At the back of a mains choke, a lead bends from its hole straight into the core's window, and it has to be fixed there together with the core, the base and a divider. Heights are from the base's top face, positions from its middle. The 2.1 mm lead rises at x = -9, y = 7 mm, starts to bend 1.3 mm up, and enters the window at x = -3.95, y = 3.5, z = 6.6 mm. The core's coated rear face is at x = -3.95 mm. The divider's tongue is 2.4 mm thick on the centre line; its lower edge is 5.7 mm up and it ends at x = -6.95 mm. Shock pulls the joint with up to 5.5 N, and it may reach 125 °C. Keep it off the solder pins under the base and inside x = -11 mm, where the base ends. It is made after assembly, on 200,000 chokes a year.

The lead's slope and the loose fits round it rule out a fitted clamp, so this is a bead of filled non-sag epoxy, dispensed in place and cured.

The tongue starts 5.7 mm above the base, which sets the height: the mound rises to 8.2 mm so that it takes hold of the tongue's side as well. It starts about 7.4 x 8 mm wide round the hole and leans inward as it rises, its centre moving from x = -7.1 to -5.2 mm. That follows the lead and buries its bend on the way to the window.

Against the core's rear face and its rounded edges it bonds over more than 20 mm², so 5.5 N gives about 0.3 MPa on average. One heap is enough, since the lead itself stays low here. Its outer side stays on the base, just inside x = -11 mm.

The model, in CadQuery:

```python
"""Rear far epoxy."""

from math import asin, degrees, sin, tan
import cadquery as cq

WIRE = 2.1
PIN_X, PIN_Y, PIN_LENGTH, PIN_TIP = 9, 7, 3, 0.3
BASE_T = 1.6
DECK = PIN_LENGTH + BASE_T
CORE_W, CORE_H, CORE_D = 24.5, 36, 7.5
CORE_R, CORE_EDGE, COAT = 7.5, 1.5, 0.2
WINDOW_W, WINDOW_H, WINDOW_R = 10.5, 26, 2.5  # coated and fired 1% small, it is 0.7 higher than the winding
CORE_Z, CORE_FACE = DECK + COAT + CORE_H / 2, CORE_D / 2 + COAT
LEG_Y = (CORE_W + WINDOW_W) / 4
TURNS, PITCH, TURN_R, TURN_FLAT = 10, 2.2, 5.25, 1.9
TILT = degrees(asin(PITCH / 4 / TURN_R))
TOP_RUN, TOP_KNEE, TOP_RADII = 8, 26.5, [6, 12]  # top lead: way out of the window, height of its knee, bends
FOOT_RUN, FOOT_KNEE, FOOT_RADII = 2.5, 10, [5, 5]  # bottom lead
DIVIDER_T, DIVIDER_PROUD, DIVIDER_R = 2.4, 3, 0.5
DIVIDER_TOP = 17.3  # above the middle of the core
TONGUE_PLAY, TONGUE_R = 0.6, 1.2  # play in the coated window, which strays 1% in firing
TONGUE_H = WINDOW_H - 2 * COAT - TONGUE_PLAY
HEAD_X = CORE_FACE + DIVIDER_PROUD / 2
SLOT_ENTRY = 1
REAR_MOUND = [(0, -7.1, 6.8, 3.7, 4), (1.5, -7, 6.7, 3.9, 4.3), (3.5, -6.8, 6, 3.8, 4.3), (5.5, -6.3, 4.9, 3.4, 4.2), (7.5, -5.5, 3.7, 2.2, 3.1), (8.2, -5.2, 3, 1, 1.4)]
CORE_AT = (0, 0, CORE_Z)
FAR_AT = (0, LEG_Y, CORE_Z)


def make_core(coat=0):
    """One closed ferrite loop, pressed along X; the round edges spare coat and enamel."""
    window = (
        cq.Workplane("YZ")
        .rect(WINDOW_W - 2 * coat, WINDOW_H - 2 * coat)
        .extrude(CORE_D, both=True)
        .edges("|X")
        .fillet(WINDOW_R - coat)
    )
    return (
        cq.Workplane("YZ")
        .rect(CORE_W + 2 * coat, CORE_H + 2 * coat)
        .extrude(CORE_D / 2 + coat, both=True)
        .edges("|X")
        .fillet(CORE_R + coat)
        .cut(window)
        .faces("|X")
        .edges()
        .fillet(CORE_EDGE + coat)
    )


def make_divider():
    """A T: the tongue parts the windings in the window, the head's shoulders stop on the core, and the base locks its foot."""
    head_h = DIVIDER_TOP + CORE_Z - DECK + SLOT_ENTRY
    head = cq.Workplane("XY", origin=(HEAD_X, 0, DIVIDER_TOP - head_h / 2)).box(DIVIDER_PROUD, DIVIDER_T, head_h)
    return (
        cq.Workplane("XY")
        .box(2 * (CORE_FACE + DIVIDER_PROUD), DIVIDER_T, TONGUE_H)
        .union(head)
        .edges("|Y")
        .filter(lambda e: abs(e.Center().z) < WINDOW_H / 2)
        .fillet(TONGUE_R)
        .edges("|Y")
        .filter(lambda e: e.Center().x > HEAD_X or e.Center().z < -CORE_H / 2)
        .fillet(DIVIDER_R)
    )


def round_polyline(points, radii):
    """Edges of an open polyline in space with an arc at each inner point."""
    edges, start = [], points[0]
    for before, corner, after, radius in zip(points, points[1:], points[2:], radii):
        back, ahead = (before - corner).normalized(), (after - corner).normalized()
        half = back.getAngle(ahead) / 2
        first = corner + back * (radius / tan(half))
        middle = corner + (back + ahead).normalized() * (radius / sin(half) - radius)
        last = corner + ahead * (radius / tan(half))
        edges += [cq.Edge.makeLine(start, first), cq.Edge.makeThreePointArc(first, middle, last)]
        start = last
    return edges + [cq.Edge.makeLine(start, points[-1])]


def wire_path():
    """From the rear pin into the window, right-handed up the leg, out of the window and down to the front pin."""
    def half_round(k, start=0, sweep=180):
        place = cq.Location((0, 0, (k - TURNS) * PITCH / 2), (0, 0, 1), 180 * (k + 1)) * cq.Location((0, 0, 0), (0, 1, 0), TILT)
        arc = cq.Edge.makeCircle(TURN_R, cq.Vector(0, TURN_FLAT / 2, 0), cq.Vector(0, 0, 1), start, start + sweep)
        return arc.moved(place)

    def lead(way, end, heading, run, knee, radii):
        pin = cq.Vector(way * PIN_X, PIN_Y - LEG_Y, -CORE_Z)
        points = [end, end + heading * (way * run), pin + cq.Vector(0, 0, knee), pin]
        return round_polyline(points[::way], radii[::way])

    arcs = [half_round(0, 90, 90), *map(half_round, range(1, 2 * TURNS)), half_round(2 * TURNS, 0, 90)]
    coil = [edge for a, b in zip(arcs, arcs[1:]) for edge in (a, cq.Edge.makeLine(a.endPoint(), b.startPoint()))] + arcs[-1:]
    foot = lead(-1, coil[0].startPoint(), coil[0].tangentAt(0), FOOT_RUN, FOOT_KNEE, FOOT_RADII)
    top = lead(1, coil[-1].endPoint(), coil[-1].tangentAt(1), TOP_RUN, TOP_KNEE, TOP_RADII)
    return cq.Wire.assembleEdges([*foot, *coil, *top])


def make_far_winding():
    """One enamelled wire in one layer, whose pointed and tinned ends are the pins."""
    return (
        cq.Workplane("XY", origin=(-PIN_X, PIN_Y - LEG_Y, -CORE_Z))
        .circle(WIRE / 2)
        .sweep(wire_path(), transition="transformed")
        .faces("<Z")
        .edges()
        .chamfer(PIN_TIP)
    )


def epoxy(heap):
    """A heap of non-sag epoxy round one lead, less all that is bedded in it."""
    bedded = [make_core(COAT).translate(CORE_AT), make_divider().translate(CORE_AT), make_far_winding().translate(FAR_AT)]
    sections = [
        cq.Wire.makeEllipse(half_x, half_y, cq.Vector(x, y, z), cq.Vector(0, 0, 1), cq.Vector(1, 0, 0))
        for z, x, y, half_x, half_y in heap
    ]
    mound = cq.Workplane(obj=cq.Solid.makeLoft(sections))
    for piece in bedded:
        mound = mound.cut(piece.translate((0, 0, -DECK)))
    return mound


result = epoxy(REAR_MOUND)
```
